Please draw the silver half-ring that borders the top of a robot's bumper. It is for looks only, but it moves.

Take radii from the robot's centre and heights from the floor. The ring is fixed on a ledge at height 76.6 that runs from radius 160 to 166.5. Outside it stands the bumper's wall, which leans away slightly to radius 166.6 at its top edge, 80.6. The ledge ends on both sides at a small cap, whose inner face is 3.5 mm behind the robot's centre line. Inward lies the fixed top plate: its edge has radius 159.5 and overhangs, with its underside at 78.7. In a bump, bumper and ring slide 4 mm back, toward and under that edge, without touching it. At the outside the ring should end level with the bumper's wall. In the ledge, at the very front, there is a dimple 3.2 mm across and 0.6 deep for a moulding mark, with its middle at radius 164.5. 50,000 a year.

The plate's overhang decides the section. At full stroke the inner 3.5 mm of the ring lie under the plate, so that part has to stay below 78.7. I keep it low, 77.9 at the inner edge and rising gently, then sweep it up through a 3 mm radius to 80.6 at the wall. At the point that ends up under the plate's edge the ring is 78.4 high, which leaves about 0.3 mm.

It is injection moulded in ABS and painted silver. The underside is flat for the glue, and the mould parts there. The gate is also underneath, over the dimple, so its stub neither shows nor lifts the ring.

The outer face starts 0.05 mm from the bumper's wall and leans away from it toward the top, so the ring drops in easily and is centred at its foot. The ends stop 0.5 to 0.6 mm short of the caps, which cover the cut faces. The ring is 530 mm long round its outside, and if it shrinks only 0.1% less than planned against the bumper, it is 0.5 mm too long. With ends 0.1 to 0.2 mm from the caps it wouldn't go in, as the gaps at ends and wall together would take up just under 0.4 mm. Now they take up just under 1.2 mm, so the ring may be 0.2% too long. Its diameter matters less, as so slim a ring bends to follow the wall.

The model, in FreeCAD:

```python
"""Front trim."""

import math

import FreeCAD as App
import Part
from FreeCAD import Vector

RIM_Z = 80.6
GAP_FRONT_Y = -6
TRIM_R, TRIM_OUT_R = 160, 166.5
BEAD_Z = 29.5
TRIM_CAP = 2
DECK_TOP = 76.6


def rounded(before, corner, after, r):
    """The arc of radius r that rounds a corner between two neighbouring points."""
    a = (before - corner).normalize()
    b = (after - corner).normalize()
    half_angle = a.getAngle(b) / 2
    reach = r / math.tan(half_angle)
    middle = corner + (a + b).normalize() * (r / math.sin(half_angle) - r)
    return Part.Arc(corner + a * reach, middle, corner + b * reach).toShape()


def front_half(less=0):
    y = GAP_FRONT_Y + less
    points = [(200, 0), (y + 0.3, 0), (y, BEAD_Z), (y + 0.65, 90), (200, 90), (200, 0)]
    profile = Part.makePolygon([Vector(-200, py, pz) for py, pz in points])
    return Part.Face(profile).extrude(Vector(400, 0, 0))


TRIM_TOP = ((TRIM_OUT_R - 0.6, RIM_Z), (TRIM_R + 3.7, 78.3), (TRIM_R + 0.05, 77.9), (TRIM_R, DECK_TOP))


def trim(half):
    # The section is drawn at -Y, so that the seam of the ring falls in the part cut away
    section = ((TRIM_OUT_R - 0.05, DECK_TOP), (TRIM_OUT_R - 0.15, RIM_Z), *TRIM_TOP)
    outer_foot, outer_top, inner_top, valley, lip, inner_foot = [Vector(0, -r, z) for r, z in section]
    arc = rounded(inner_top, valley, lip, 3)
    arc_start, arc_end = arc.valueAt(arc.FirstParameter), arc.valueAt(arc.LastParameter)
    profile = Part.Wire([
        Part.makeLine(outer_foot, outer_top),
        Part.makeLine(outer_top, inner_top),
        Part.makeLine(inner_top, arc_start),
        arc,
        Part.makeLine(arc_end, lip),
        Part.makeLine(lip, inner_foot),
        Part.makeLine(inner_foot, outer_foot),
    ])
    ring = Part.Face(profile).revolve(Vector(0, 0, 0), Vector(0, 0, 1), 360)
    return ring.common(half).removeSplitter()


result = trim(front_half(TRIM_CAP + 0.5))  # ends 0.5 to 0.6 short of the caps, as the ring may come out too long
Part.show(result)
```
